Between a robot's last joint and its tool flange sits a piece that joins the two, and it must come off so that a circuit board inside the flange can be reached. Take z 0 as the piece's rim, on which the joint's plastic slide ring rubs, with the tool towards minus z. The joint's spigot is 70.9 mm in diameter, enters 5.5 mm and bears on its end; it is held by eight M3 screws on a 62 mm circle, at 42°, 74°, 106° and 138° to either side of a radial M3 thread in the spigot's edge at z −2.75. The flange is 75 mm across, begins at z −8.6, and has a 69 mm bore down to z −12. It can take M3 threads at 30 mm radius. Wires wind through the middle and need 50 mm. Peak torque is 28 Nm, or 33 Nm when a brake slips. Wet wiping occurs. One per arm makes 3,000 a year.

The piece is a short ring with a socket on one side and a pilot on the other. I turn it from thick 6061 tube, so that both diameters run true, and drill it afterwards.

The socket is 71 mm across and 5.5 mm deep. Below it 6.5 mm of metal remains, which gives the eight M3 coupling screws two diameters of thread. The 69 mm pilot fits the flange's bore with 0.02 mm of play all round.

Four M3 screws hold the ring to the flange. They go in from the joint's side, and 6 mm counterbores sink their heads 0.2 mm below the socket's floor, so the spigot still seats flat. They stand at 22° either side of one diameter, clear of the coupling threads. They must be steel of class 8.8: at 2.2 kN each and a friction of 0.15 they hold 40 Nm, against 33 Nm when a brake slips. Stainless A2-70 screws, at 1.6 kN, would hold only 29 Nm.

The 52 mm bore leaves the wires their room. A hole through the socket's wall takes a radial screw that fixes the ring's angle on the joint.

The fits alone don't keep wiping water out, and the seam at the flange stands 0.1 mm open. Seam, pilot and socket are therefore closed with flange sealant at assembly, of a kind that lets the ring come off again.

CAD program (build123d, mm):

```python
"""Tool ring. Large and Small list the sizes of the arm's two kinds of joint; the ring uses only Small's.
The lids, flutes, wires and other parts that their comments name are not built here."""

from build123d import *

WRIST_STEP = 94.65
SHOULDER_STEP = 136
LEAD_IN, DIAGONALS = 0.4, (45, 135, 225, 315)
PILOT_PLAY = 0.02
SEAL_TRACK_UNDER = 0.04
PITCH = {2: 0.4, 2.5: 0.45, 3: 0.5, 4: 0.7, 5: 0.8, 6: 1, 8: 1.25}
CLEARANCE = {2: 2.4, 2.5: 2.9, 3: 3.4, 4: 4.5, 5: 5.5, 6: 6.6, 8: 9}


class Large:
    name = "Large"
    r, port, step = 58, 67, SHOULDER_STEP  # barrel, end of the side port, distance to the next joint's centre
    crotch, seam, rim = 1.5, 60, 34  # blend at the crotch, edge of the seam rings, middle of the lid seat
    crown, crown_x, lid_edge, bead, bead_proud = 68, 25, 11, 4, 2.8
    gasket = (58.7, 55.2)  # radii of its edges: it lies just inside the lid's skirt, with 2.5 or more of its width on the seat
    lip, lip_r, spanner_gap = 6, 55.5, 4
    screw, coupling_r, coupling_at, coupling_length, twist = 4, 50, (30, 60, 90, 120, 150), 14, 11
    post_r, posts, tall_posts, ribs, lobe = 50, DIAGONALS, (45, 315), (35, 145, 215, 325), (67, 90, 112, 130)
    bore_r, port_bore_r, shoulder, web, sleeve, plate_r = 54.8, 54.7, -34, -27.5, 8, 54
    gear_size, gear_r, gear_length, gear_screws, gear_screw_r, gear_screw_length = 25, 55, 24, 12, 51, 30
    hat_r, hat_t, flex_r, race_r, ring_r, ring_t, ring_screw_r, ring_screw_length, sunk = 44.5, 3, 31.5, 44, 42.5, 9.5, 38.5, 20, 4.2
    hat_seal, ring_seal, cord, gland_w = 92, 68, 1.5, 2  # O-rings under the two splines
    bearing, bearing_r, bearing_w, journal_r, seal_r, seal_w, hub_r = 6805, 18.5, 7, 12.5, 16, 4, 21
    stator_r, rotor_r, stack, end_turns, rotor_seat_r = 42.5, 24.5, (-17, 1), 5, 14
    cam_top, cam_seat_r, hub_seat_r, tube_r, tube_wall, tube_end_r, tube_seal_r = -50, 11, 10, 7, 1.5, 6.5, 10
    waves, wave_strip, wave_w, snap_groove_r = 4, 0.5, 2, 12.1  # 70 N of bearing preload; snap ring WR 25
    pin_r, star_hub_r, brake_seat_r, disc_r, magnet_r, wire_way_r = 32, 16, 11, 25, 9.5, 4.5
    clip_groove_r, clip_t, clip_back, clip_lug = 10.5, 1.2, 2.8, 4.2  # DIN 471
    cones, cone_d, cone_bore, cone_t, cone_rise = 3, 34.6, 22.4, 0.5, 0.7  # nested disc springs, 350 N on two faces: the brake holds 195 Nm at the joint
    flat_x = 46  # the edge of board and end plate that the wires pass
    plugs = {"J1": (40, 1), "J2": (40, -14), "J3": (40, 15.5), "J4": (40, -24), "J5": (31.5, -17), "J9": (31, -7)}
    head_plug, sensor_plug = (3, -41), (-35, 16.5)
    arch, centre_tails, port_tails, motor_lead, head_lead, sensor_lead = 45, (53, 52), (56, 50), 80, 35, 21  # height and free lengths of the wires under the lid
    coil_r, coil_x, coiled_run = (22, 14), (56, 51), 310  # the spiral of wire in the side port, from its outer to its inner end
    motor, power_wire, motor_wire, motor_amps = "85x28, 48 V, 0.135 Nm/A, 11 A, 15 A peak", "AWG18 PTFE flex", "AWG16 PTFE", 11
    rated, peak = 112, 150  # at 11 A and 15 A, both with a quarter lost in the gear
    grams = {"wave generator": 215, "flexspline": 105, "circular spline": 175, "roller outer ring": 500, "roller inner ring": 400, "stator": 560, "rotor": 175}


class Small:
    name = "Small"
    r, port, step = 37.5, 45, WRIST_STEP
    crotch, seam, rim = 3.5, 42, 24
    crown, crown_x, lid_edge, bead, bead_proud = 56, 0, 9, 3.5, 2.2
    gasket = (37.8, 34.6)
    lip, lip_r, spanner_gap = 5.5, 35.5, 3.15
    screw, coupling_r, coupling_at, coupling_length, twist = 3, 31, (42, 74, 106, 138), 12, 13
    post_r, posts, tall_posts, ribs, lobe = 30, (60, 180, 300), (), DIAGONALS, (82, 112)
    bore_r, port_bore_r, shoulder, web, sleeve, plate_r = 34.9, 34.5, -24, -18.5, 4.5, 34
    gear_size, gear_r, gear_length, gear_screws, gear_screw_r, gear_screw_length = 14, 35, 15, 8, 32, 20
    hat_r, hat_t, flex_r, race_r, ring_r, ring_t, ring_screw_r, ring_screw_length, sunk = 27.2, 2.5, 17.8, 27, 25, 6, 22, 16, 3.2
    hat_seal, ring_seal, cord, gland_w = 57, 37, 1, 1.5
    bearing, bearing_r, bearing_w, journal_r, seal_r, seal_w, hub_r = 6802, 12, 5, 7.5, 10.5, 3, 14.5
    stator_r, rotor_r, stack, end_turns, rotor_seat_r = 25, 14, (-14.5, -0.5), 3, 8.5
    cam_top, cam_seat_r, hub_seat_r, tube_r, tube_wall, tube_end_r, tube_seal_r = -35, 6.5, 5.5, 4, 1, 3.75, 6
    waves, wave_strip, wave_w, snap_groove_r = 3, 0.3, 1.5, 7.2  # 20 N of bearing preload; snap ring WR 15
    pin_r, star_hub_r, brake_seat_r, disc_r, magnet_r, wire_way_r = 22, 11, 6, 15, 5.25, 2.5
    clip_groove_r, clip_t, clip_back, clip_lug = 5.75, 1, 1.8, 3.3  # DIN 471
    cones, cone_d, cone_bore, cone_t, cone_rise = 2, 21.8, 12.3, 0.35, 0.4  # nested disc springs, 95 N on two faces: the brake holds 33 Nm at the joint
    flat_x = 27
    plugs = {"J1": (20.5, 4), "J2": (20.5, -5), "J3": (20.5, 15), "J4": (20.5, -13), "J5": (20.5, -20)}
    head_plug, sensor_plug = (7.5, -26), (-25.5, 12)
    arch, centre_tails, port_tails, motor_lead, head_lead, sensor_lead = 40, (30, 40), (44, 36), 72, 34, 14
    coil_r, coil_x, coiled_run = (15, 11), (35, 31), 230
    motor, power_wire, motor_wire, motor_amps = "50x20, 48 V, 0.09 Nm/A, 2.1 A, 4.2 A peak", "AWG20 PTFE flex", "AWG22 PTFE", 2.1
    rated, peak = 14, 28  # at 2.1 A and 4.2 A, both with a quarter lost in the gear
    grams = {"wave generator": 50, "flexspline": 30, "circular spline": 45, "roller outer ring": 150, "roller inner ring": 130, "stator": 185, "rotor": 42}


SPOT_FACE_D = 6.5
GREASE_D = 3
PLATE_THICK = 5
BEARING_TOP = 2.3
BRAKE_SHOULDER = 5.3
FRICTION_T = 1.2
SUPPORT_T = 1.2
WASHER_T = 0.5
STAR_T = 1.5
CONE_PRESSED = 0.75
WAVE_LEFT = 0.3
STAR_Z = BRAKE_SHOULDER + FRICTION_T
CONE_Z = STAR_Z + STAR_T + FRICTION_T
SENSOR_OUT = 8.5
CUP_WALL = 1.25
for j in (Large, Small):
    j.out = j.step - j.port  # to the end of the neighbour's port
    j.end = j.spanner_gap - j.out  # the housing's open end
    j.ring_face = 2 - j.out
    j.flange_face = -j.out - j.lip
    j.front = j.web - j.bearing_w  # the front bearing floats in an H7 seat, on its wave washer
    j.wave_gap = j.wave_strip + WAVE_LEFT
    j.front_floor = j.front - j.wave_gap
    j.support_z = CONE_Z + j.cones * j.cone_t + (1 - CONE_PRESSED) * j.cone_rise
    j.clip_z = j.support_z + SUPPORT_T
    j.track_r = j.journal_r - SEAL_TRACK_UNDER
    j.sensor_r = j.magnet_r + SENSOR_OUT
    j.seal = j.front_floor - j.seal_w - 0.5
    j.hub_end = j.seal - 2
    j.top = j.sleeve + PLATE_THICK
    j.rear = j.top + BEARING_TOP - j.bearing_w  # seat of the rear bearing on the shaft
    j.room_r = j.plate_r + 0.7
    j.shaft_start = j.ring_face + 4.5
    j.plate_screw_length = 2 * j.screw + 4
    j.cam_flat = j.cam_seat_r - 0.7
    j.cup_r = j.tube_end_r + CUP_WALL
    j.coupling = [side * a for side in (1, -1) for a in j.coupling_at]
    j.gear_at = [(k + 0.5) * 360 / j.gear_screws for k in range(j.gear_screws)]
    j.pockets = [a for a in range(0, 360, 360 // j.gear_screws) if a not in (60, 300)]  # the flutes take those places
    j.coupling_depth = j.coupling_length - WASHER_T - j.lip + 1.6 * PITCH[j.screw]
    j.grease_r = j.ring_seal / 2 - GREASE_D
TOOL_SEAM = 8.5
TOOL_RING_H = 12
TOOL_PILOT_R = 34.5
TOOL_ROOM_R = 26
TOOL_SCREW_R, TOOL_SCREW_AT, TOOL_SCREW_SEAT = 30, (22, 158, 202, 338), 8.7
DOWN = (Align.CENTER, Align.CENTER, Align.MAX)
CUT = Mode.SUBTRACT


def around(r, angles, z=0):
    return [Rot(0, 0, a) * Pos(r, 0, z) for a in angles]


def outline(points, corner=chamfer, plane=Plane.XZ):
    """A closed sketch; a point's third number is the size of its chamfer or fillet."""
    with BuildSketch(plane) as section:
        Polygon(*[p[:2] for p in points], align=None)
        for u, v, size, kind, *_ in ((*p, corner) for p in points if len(p) > 2):
            kind(section.vertices().sort_by_distance((u, v, 0))[0], size)
    return section.sketch


def holes(places, d, depth):
    """Holes in the piece being built, down each place's z."""
    with Locations(*places):
        Cylinder(d / 2, depth, align=DOWN, mode=CUT)


def radial(r, z, angle=0):
    """A place on a round face, with z pointing outward."""
    return Rot(0, 0, angle) * Pos(r, 0, z) * Rot(0, 90, 0)


def radial_seat(j):
    return radial(j.r - 0.3, -j.lip / 2)


def socket_profile(j):
    """The counterbore that takes an output flange, from its mouth inward."""
    return [(j.lip_r, 0, LEAD_IN), (j.lip_r, -j.lip)]


def coupling_holes(j, frame, depth=None):
    """Threads for the coupling screws, and the radial screw's hole and spot face."""
    holes([frame * p for p in around(j.coupling_r, j.coupling, -j.lip)], j.screw, depth or j.coupling_depth)
    holes([frame * radial_seat(j)], CLEARANCE[3], j.r - j.lip_r)
    holes([frame * radial_seat(j) * Rot(180, 0, 0)], SPOT_FACE_D, 20)


def tool_ring_profile():
    pilot = TOOL_PILOT_R - PILOT_PLAY
    return [(TOOL_ROOM_R, -TOOL_RING_H, 0.3), (pilot, -TOOL_RING_H, LEAD_IN), (pilot, -TOOL_SEAM), (Small.r, -TOOL_SEAM, 0.2), (Small.r, 0, 0.3), *socket_profile(Small), (TOOL_ROOM_R, -Small.lip, 0.3)]


with BuildPart() as ring:
    revolve(outline(tool_ring_profile()), Axis.Z)
    coupling_holes(Small, Location(), TOOL_RING_H - Small.lip)
    holes(around(TOOL_SCREW_R, TOOL_SCREW_AT, -Small.lip), CLEARANCE[3], TOOL_RING_H)
    holes(around(TOOL_SCREW_R, TOOL_SCREW_AT, -Small.lip), 6, TOOL_SCREW_SEAT - Small.lip)

result = ring.part
```
